This arm carries the front right motor of a folding drone. Datum: fold axis, x toward the motor, y toward the nose, z up from the arm's underside.

- Pivot: a 7 mm post. A spring washer pushes up at z 1.2; ribs bear down at z 9.2.
- Folding: 108° rearward, until the rear face, y -3.25, lies on the body. Open, the front face meets a stop near the root.
- Detent: a spring nose inboard of the pivot, at 162° on the arm when open and 270° when folded.
- Motor: axis at x 87.7; 15 mm base, three M1.6 screws on an 11 mm circle, 19.5 mm bell.
- Inside: six wires up to 0.9 mm thick, leaving upward at the pivot; an 18 × 8 mm lamp board shining forward; a 24 × 3.6 mm aerial, held upright and low.
- Cover: 1 mm thick, closes the underside; two 1.7 × 5 mm tapping screws from below, at x 30 and 71, y 4.
- Ground: z -37.3. The arm catches the craft when it leans.

Loads are 2 N of thrust and a 10 N knock at the motor. Make 60,000 yearly.

Wires, lamp and aerial all have to go in after moulding, so the arm is a channel open below, in painted ABS. The beam is 11.5 mm wide and 12 mm deep with 1.2 mm walls, thickened to 1.8 mm at the neck. There the depth is only 8 mm and a 10 N knock gives about 0.76 N·m, or some 15 MPa before openings are counted. Spokes and a spine tie the hub to the beam, and a zigzag of 0.9 mm ribs resists twist.

The 18 mm barrel has two shallow notches for the detent and a curved slot in its roof for the wires. The 21.6 mm motor pod is offset toward the nose, to y 7.4, so that its rear side is flush with the face that folds against the body.

A leg grows from the pod to z -34, 3.3 mm short of the ground, and its hollow holds the aerial. A 25.4 × 6.2 mm window in the front wall lets the lamp out.

The model, in CadQuery:

```python
"""Front right arm."""

import math
import cadquery as cq

WALL = 1.2
THIN = 1.0  # the cover, and the roof left over the lamp board's screw
DRAFT = 1.0
RIB_DRAFT = 0.8
SHUT_OFF = 3  # lean of the lamp window's ends, on which the mould's halves meet
PILOT = 1.35
BOSS = 3.8
WELL = 3.7
SMALL_PILOT = 1.1
SMALL_BOSS = 3.2
PIVOT_D = 7
SEAT_D = 10
SWEEP, FOLD, REACH, MIDDLE = -18, 108, 87.7, -2.5
ROOT, RISE, STEP, FLARE = (1.2, 9.2), (13.5, 17), (16.5, 20.5), 7.5
ARM_WIDTH, ARM_DEPTH = 11.5, 12
BARREL_D, BARREL_WALL, PIVOT_PLAY = 18, 1.6, 0.2
HUB_RIBS, HUB_BRIDGES, BRIDGE_Z = (165, 215, 270), (20, 70), 3.6  # the wires pass under the bridges
NECK_WALL, NECK_TAPER, SPINE_T = 1.8, (22, 34), 1.6
BRACE_T, BRACE_Z = 0.9, 4.1
BRACE_X = (22, 30, 38, 47.5, 57.5, 66, 74, 80)
POD_D, POD_HEIGHT, POD_OFFSET, POD_RAMP, POD_BLEND = 21.6, 8.5, 4.9, (11.5, 7.5), 3
DECK_Z, RECESS_D, SHAFT_ROOM = 6.8, 19, 5.4
WIRE_SLOT_R, WIRE_SLOT_ARC, WIRE_SLOT_WIDTH = 6.2, (110, 30), 2.1
LEAD_ANGLE, LEAD_SLOT = 150, (4.2, 9, 3.6)
LEG_LENGTH = 34
LEG_TURN = -10
LEG = [(5.7, 7.2, 12.1, 4.1), (5.2, 7.2, 12.5, 4.5), (0, 7.3, 13.5, 4.6), (0.6 - LEG_LENGTH, 8.8, 11.8, 4.1), (-LEG_LENGTH, 9.2, 11.4, 3.7)]
LEG_HOLLOW = [(DECK_Z - WALL, 9.4, 2.3), (0, 10.1, 2.4), (-LEG_LENGTH - 1, 10.6, 2.9)]
WINDOW_X, WINDOW_LENGTH, WINDOW_HEIGHT, WINDOW_R = 48.3, 25.4, 6.2, 0.6
COVER_SCREW_X = (30, 71)
COVER_SCREW_Y = -1.5
COVER_WELL_Z = 2.7
FIT = 0.1
ARM_BOARD = (-9.5, 8.5, -4, 4)
ARM_BOARD_Z = 7.2
ARM_BOARD_HOLE = (5.5, 0)
NOTCH_D = 4.1
NOTCH_DEPTH = 0.45
BELL_D = 19.5
BOLT_CIRCLE = 11
BOLT_D = 1.6
BOLT_ANGLES = (60, 180, 300)  # from the leads


def slope(angle):
    return math.tan(math.radians(angle))


def polar(radius, angle, centre=(0, 0)):
    return centre[0] + radius * math.cos(math.radians(angle)), centre[1] + radius * math.sin(math.radians(angle))


def inward(corners):
    """The inward normal of each side of an anticlockwise outline."""
    return [cq.Vector(a[1] - b[1], b[0] - a[0]).normalized() for a, b in zip(corners, [*corners[1:], corners[0]])]


def inset(corners, by):
    """An anticlockwise outline of (x, y, radius) with its sides moved in."""
    normals, moved = inward(corners), []
    for k, (x, y, *radius) in enumerate(corners):
        m, n = normals[k - 1], normals[k]
        step = (m + n) * (by / (1 + m.dot(n)))
        r = max(radius[0] - by * math.copysign(1, m.cross(n).z), 0.2) if any(radius) else 0
        moved.append((x + step.x, y + step.y, r))
    return moved


def outline(corners, offset=0, plane="XY"):
    """A closed wire through (x, y) or (x, y, corner radius)."""
    points, turns = [cq.Vector(c[0], c[1]) for c in corners], []
    for k, (point, corner) in enumerate(zip(points, corners)):
        if any(corner[2:]):
            back, on = (points[k - 1] - point).normalized(), (points[(k + 1) % len(points)] - point).normalized()
            half, r = math.acos(back.dot(on)) / 2, corner[2]
            turns.append([point + back * (r / math.tan(half)), point + (back + on).normalized() * (r / math.sin(half) - r), point + on * (r / math.tan(half))])
        else:
            turns.append([point])
    path = cq.Workplane(plane).workplane(offset=offset).moveTo(turns[0][0].x, turns[0][0].y)
    for turn, following in zip(turns, [*turns[1:], turns[0]]):
        if len(turn) == 3:
            path = path.threePointArc(turn[1], turn[2])
        path = path.lineTo(following[0].x, following[0].y)
    return path.close()


def loft(sections):
    """A ruled solid through sections of (corners, z)."""
    return cq.Workplane(obj=cq.Solid.makeLoft([outline(corners, z).val() for corners, z in sections], True))


def group(parts):
    """Several solids on one workplane."""
    return cq.Workplane().newObject([part.val() for part in parts])


def rectangle(x0, x1, y0, y1, r=0):
    (x0, x1), (y0, y1) = sorted((x0, x1)), sorted((y0, y1))
    return [(x1, y0, r), (x1, y1, r), (x0, y1, r), (x0, y0, r)]


def prism(corners, root, tip, draft=RIB_DRAFT, true_at=None):
    """An outline drawn along z, narrowing from root to tip. It has its true size at the tip, or at true_at."""
    if not draft:
        return outline(corners, root).extrude(tip - root)
    true_at, way = tip if true_at is None else true_at, math.copysign(slope(draft), tip - root)
    return loft([(inset(corners, (z - true_at) * way), z) for z in sorted((root, tip))])


def block(x0, x1, y0, y1, root, tip, draft=RIB_DRAFT, r=0):
    return prism(rectangle(x0, x1, y0, y1, r), root, tip, draft)


def post(at, d, root, tip, draft=RIB_DRAFT):
    """A round boss or core pin along z, d across at its tip."""
    base, way, height = cq.Vector(*at, root), cq.Vector(0, 0, math.copysign(1, tip - root)), abs(tip - root)
    if draft:
        return cq.Workplane(obj=cq.Solid.makeCone(d / 2 + height * slope(draft), d / 2, height, base, way))
    return cq.Workplane(obj=cq.Solid.makeCylinder(d / 2, height, base, way))


def along(corners, y0, y1):
    """An outline of (x, z) drawn along y."""
    return outline(corners, -y0, "XZ").extrude(y0 - y1)


def bore(at, mouth, floor, d):
    return post(at, d, mouth, floor, 0)


def pilot(at, mouth, floor, d=PILOT):
    """The drafted, cored hole for a tapping screw."""
    return post(at, d - 2 * (abs(floor - mouth) - 2) * slope(RIB_DRAFT), mouth, floor)


def motor_at():
    return REACH, MIDDLE - POD_OFFSET


def motor_bolts():
    return [polar(BOLT_CIRCLE / 2, LEAD_ANGLE + angle, motor_at()) for angle in BOLT_ANGLES]


def cover_screws():
    return [(x, MIDDLE + COVER_SCREW_Y) for x in COVER_SCREW_X]


def under_arm(lift=0):
    """All that lies below the arm's underside, which rises toward the root."""
    floor = ROOT[0] + lift
    return along([(-60, -80), (160, -80), (160, lift), (RISE[1], lift), (RISE[0], floor), (-60, floor)], -70, 70)


def pod_blend(wall):
    """Rounds the corner between the pod and the face from which it stands out."""
    (x, y), near = motor_at(), MIDDLE - ARM_WIDTH / 2
    centre = (x - math.sqrt((POD_D / 2 + POD_BLEND) ** 2 - (y - near + POD_BLEND) ** 2), near - POD_BLEND)
    corner = prism([centre, (x, y), (x, MIDDLE), (centre[0], MIDDLE)], -1, POD_HEIGHT - wall, 0)
    return corner.cut(post(centre, 2 * (POD_BLEND + wall) + FIT, ARM_DEPTH, -2, DRAFT))


def arm_body(wall=0):
    """Barrel, beam and motor pod, run on below the underside; with a wall, the room inside."""
    near, far = MIDDLE - ARM_WIDTH / 2, MIDDLE + ARM_WIDTH / 2
    (neck, beam), more = NECK_TAPER, (NECK_WALL / WALL - 1) * wall
    sides = [(neck, near + more), (beam, near), (REACH, near), (REACH, far), (beam, far), (neck, far - more)]
    plan = [(0, near + more), *(sides if wall else sides[2:4]), (15, far - more), (3, FLARE - more)]
    ridge = [(REACH + 5, POD_HEIGHT), (REACH - POD_RAMP[1], POD_HEIGHT), (REACH - POD_RAMP[0], ARM_DEPTH),
             (STEP[1], ARM_DEPTH), (STEP[0], ROOT[1]), (-5, ROOT[1])]
    bell_room = [(0, DECK_Z - wall), (RECESS_D / 2 + wall - 0.1, DECK_Z - wall), (RECESS_D / 2 + wall, POD_HEIGHT - wall),
                 (BELL_D / 2 + 0.6 + wall, POD_HEIGHT - wall), (BELL_D / 2 + 1.8 + wall, ARM_DEPTH + 1), (0, ARM_DEPTH + 1)]
    body = prism(inset(plan, wall), -1, ARM_DEPTH + 1, DRAFT, 0)
    body = body.intersect(along(inset([(-5, -5), (REACH + 5, -5), *ridge], wall), -20, 20))
    if not wall:
        body = body.edges().filter(lambda e: e.Center().z > POD_HEIGHT - 0.1 and abs(e.tangentAt(0.5).y) < 0.5).fillet(0.6)
    return (
        body.union(post((0, 0), BARREL_D - 0.1 - 2 * wall * BARREL_WALL / WALL, -1, ROOT[1] - wall, DRAFT))
        .union(group([post(motor_at(), POD_D - 0.3 - 2 * wall, -1, POD_HEIGHT - wall, DRAFT), pod_blend(wall)]))
        .cut(outline(bell_room, plane="XZ").revolve(360, (0, 0, 0), (0, 1, 0)).translate((*motor_at(), 0)))
    )


def lamp_window():
    near, half = MIDDLE - ARM_WIDTH / 2, WINDOW_LENGTH / 2
    foot = half + (WINDOW_HEIGHT + 1) * slope(SHUT_OFF)
    window = [(foot, -1), (half, WINDOW_HEIGHT, WINDOW_R), (-half, WINDOW_HEIGHT, WINDOW_R), (-foot, -1)]
    return along(window, near - 2, near + WALL + 0.4).translate((WINDOW_X, 0, 0))


def at_motor(shape, turn):
    return shape.rotate((0, 0, 0), (0, 0, 1), turn).translate((*motor_at(), 0))


def leg():
    return at_motor(loft([([(out, -half, 1.5), (out, half, 1.5), (inner, half, 0.4), (inner, -half, 0.4)], z)
                          for z, inner, out, half in LEG]), LEG_TURN)


def leg_hollow():
    return at_motor(loft([(rectangle(3, out, -half, half, 0.6), z) for z, out, half in LEG_HOLLOW]), LEG_TURN)


def brace(a, b, edge, thick=BRACE_T):
    """A rib between two points in plan, which hangs from the arm's roof."""
    turn = math.degrees(math.atan2(b[1] - a[1], b[0] - a[0]))
    rib = block(0, math.dist(a, b), -thick / 2, thick / 2, ARM_DEPTH, edge)
    return rib.rotate((0, 0, 0), (0, 0, 1), turn).translate((*a, 0))


def cover_wells(wall=0):
    return [post(at, WELL - 0.2 + 2 * wall, -1, COVER_WELL_Z - THIN + wall, DRAFT) for at in cover_screws()]


def arm_ribs():
    """Spokes and a spine tie the hub to the beam, and a zigzag of braces keeps the beam from twisting."""
    floor, half = ROOT[0], (ARM_WIDTH - WALL) / 2
    knees = [(x, MIDDLE - half * (-1) ** k) for k, x in enumerate(BRACE_X)]
    cover_room = under_arm(THIN + FIT).intersect(
        along([(SEAT_D / 2, -1), (REACH, -1), polar(REACH, 16, (SEAT_D / 2, floor)), (SEAT_D / 2, floor)], -20, 20))
    ribs = group([brace(a, b, BRACE_Z - THIN) for a, b in zip(knees, knees[1:])]).combine()
    ribs = ribs.cut(under_arm(BRACE_Z))
    for turns, edge in ((HUB_RIBS, WALL), (HUB_BRIDGES, BRIDGE_Z)):
        ribs = ribs.union(group([brace(polar(PIVOT_D / 2, turn), polar(BARREL_D, turn), floor + edge, WALL) for turn in turns]))
    spine = brace((0, COVER_SCREW_Y), cover_screws()[0], 0, SPINE_T)
    spine = spine.cut(under_arm()).cut(cover_room).cut(group(cover_wells(THIN + FIT)))
    return (
        ribs.union(spine)
        .cut(block(WINDOW_X + ARM_BOARD[0] - 0.3, WINDOW_X + ARM_BOARD[1] + 0.3, -20, 20, 0, ARM_BOARD_Z))
        .intersect(arm_body(WALL / 2))
    )


def wire_slot():
    start, end = WIRE_SLOT_ARC[0], sum(WIRE_SLOT_ARC)
    middle, half = (start + end) / 2, WIRE_SLOT_WIDTH / 2
    inner, outer = WIRE_SLOT_R - half, WIRE_SLOT_R + half
    return (
        cq.Workplane("XY", origin=(0, 0, ROOT[1]))
        .moveTo(*polar(outer, start))
        .threePointArc(polar(outer, middle), polar(outer, end))
        .threePointArc(polar(half, end + 90, polar(WIRE_SLOT_R, end)), polar(inner, end))
        .threePointArc(polar(inner, middle), polar(inner, start))
        .threePointArc(polar(half, start - 90, polar(WIRE_SLOT_R, start)), polar(outer, start))
        .close()
        .extrude(-WALL)
    )


def arm_moulding():
    roof = ARM_DEPTH - WALL / 2
    board_screw = (WINDOW_X + ARM_BOARD_HOLE[0], MIDDLE)
    part = (
        arm_body()
        .cut(arm_body(WALL))
        .union(post((0, 0), SEAT_D - 0.1, ROOT[1] - WALL / 2, 0))
        .cut(under_arm())
        .union(arm_ribs())
        .union(group([post(at, BOSS, roof, COVER_WELL_Z) for at in cover_screws()]))
        .union(leg())
        .union(post(board_screw, SMALL_BOSS, roof, ARM_BOARD_Z))
    )
    holes = [post((0, 0), PIVOT_D + PIVOT_PLAY, 0, ROOT[1]), bore(motor_at(), 0, POD_HEIGHT, SHAFT_ROOM)]
    holes.append(post((0, 0), PIVOT_D + PIVOT_PLAY, ROOT[0] - 0.1, ROOT[0] + 0.5, 40))
    holes += [pilot(at, COVER_WELL_Z, ARM_DEPTH - WALL) for at in cover_screws()]
    holes += [bore(at, 0, POD_HEIGHT, BOLT_D + 0.3) for at in motor_bolts()]
    holes.append(at_motor(block(*LEAD_SLOT[:2], -LEAD_SLOT[2] / 2, LEAD_SLOT[2] / 2, 0, POD_HEIGHT, 0, 1), LEAD_ANGLE))
    for fold in (0, FOLD):  # detent notches
        holes.append(post(polar(BARREL_D / 2 - NOTCH_DEPTH + NOTCH_D / 2, 180 + abs(SWEEP) - fold), NOTCH_D, ARM_DEPTH + 1, ROOT[0] - 0.1))
    holes += [leg_hollow(), lamp_window(), pilot(board_screw, ARM_BOARD_Z, ARM_DEPTH - THIN, SMALL_PILOT)]
    return part.cut(group(holes)).cut(wire_slot())


piece = arm_moulding()

result = piece.mirror("XZ")
```
